Wires pass through the middle of a robot joint, inside a motor shaft that spins at 3,030 rpm. This part shields them, and it also brings the joint's slow output rotation back to a sensor at the far end.

Positions from the stop lip in the output flange:
- Flange: bore 15.06 mm from 0 to 12.5; the part is held here. The lip's opening is 13 mm.
- Spinning shaft: bore 17.5 mm, from 13.5 to 98.2.
- Plain bush in a circuit board: bore 15.04 mm, 98.6 to 102.6.
- Sensor magnet ring: bore 15 mm, fixed by a set screw; its inner lip, opening 13 mm, must stop at 107.3 and so sets the sensor's gap.
- Plugs up to 12 mm across must pass.
- Assembled from the flange's inner side.
- 50 a year.

The plugs need more than 12 mm, the spinning shaft leaves 17.5 mm, and the tube has to live between them. Drawn 6061 tube of 16 × 1.5 mm fits: its 13 mm bore is flush with both lips, so plugs don't catch, and 0.75 mm stays free all round.

Drawn tube isn't round or exact enough for a bush, so both ends are turned to 14.96 mm. The first 12.5 mm is bonded into the flange, with 0.1 mm on the diameter for the adhesive. From 96 mm on, the other end runs in the bush and carries the magnet ring.

The length is 107.3 mm. One end stops on the flange's lip and the other stops the ring, so this single length fixes the sensor's gap and nothing needs adjusting. Small chamfers lead the ends into their bores. The tube is deburred inside so that the insulation isn't cut. Aluminium is not magnetic, so it leaves the sensor's field alone.

The part in CadQuery (millimetres):

```python
"""Elbow wire tube. The flange's stop lip is at z = -60, and z runs toward the sensor."""

import cadquery as cq

coupling, spigot, floor = 13.5, 11.5, 5
bearing, seal = (25, 37, 7), (20, 26, 4)
tube, tube_seat, tube_bore = 16, 15, 13
SHIELD_T, SHIELD_PILOT, GEAR_PILOT_DEPTH, STANDOFF, BOARD_T = 4, 2, 2.5, 12, 1.6
RING_GAP = 1.5
RING_T = 5
RING_LIP = 0.8
TUBE_LIP = 2
NOSE_ROOM = 1
SLIP = 0.04

mouth, gear_length, stack, winding = 61, 34, 22, 5

# The heights of the joint's parts, worked out from the mouth of the housing inward
shoulder_z = -mouth - coupling  # where the next link's shoulder meets the output flange
output_z = shoulder_z + spigot + 1 + floor
gear_z = output_z + gear_length  # the reducer's seat on the bulkhead
front_z = gear_z + GEAR_PILOT_DEPTH + 1.5  # front bearing
stack_z = front_z + bearing[2] + 1 + winding
shield_z = stack_z + stack + winding + 1 + SHIELD_PILOT
board_z = shield_z + SHIELD_T + STANDOFF
encoder_z = board_z + BOARD_T + RING_GAP  # output encoder
tube_end = encoder_z + RING_T - RING_LIP

# The front of the wave generator; from here on the shaft's nose runs in the seal
nose_z = gear_z - gear_length / 2
seal_z = nose_z - NOSE_ROOM - seal[2]

# From and to: where the output flange holds the wire tube
seat_low = output_z - floor + TUBE_LIP
seat_mouth = seal_z - 1.5 - NOSE_ROOM

# Both ends are turned: one for the output flange, the other for the bush and the encoder ring
end = (tube_seat - SLIP) / 2
neck = board_z - 4
chamfer = 0.3
points = [
    (tube_bore / 2, seat_low),
    (end - chamfer, seat_low),
    (end, seat_low + chamfer),
    (end, seat_mouth + 0.5),
    (tube / 2, seat_mouth + 1),
    (tube / 2, neck - 0.5),
    (end, neck),
    (end, tube_end - chamfer),
    (end - chamfer, tube_end),
    (tube_bore / 2, tube_end),
]

result = cq.Workplane("XZ").polyline(points).close().revolve(360, (0, 0, 0), (0, 1, 0))
```
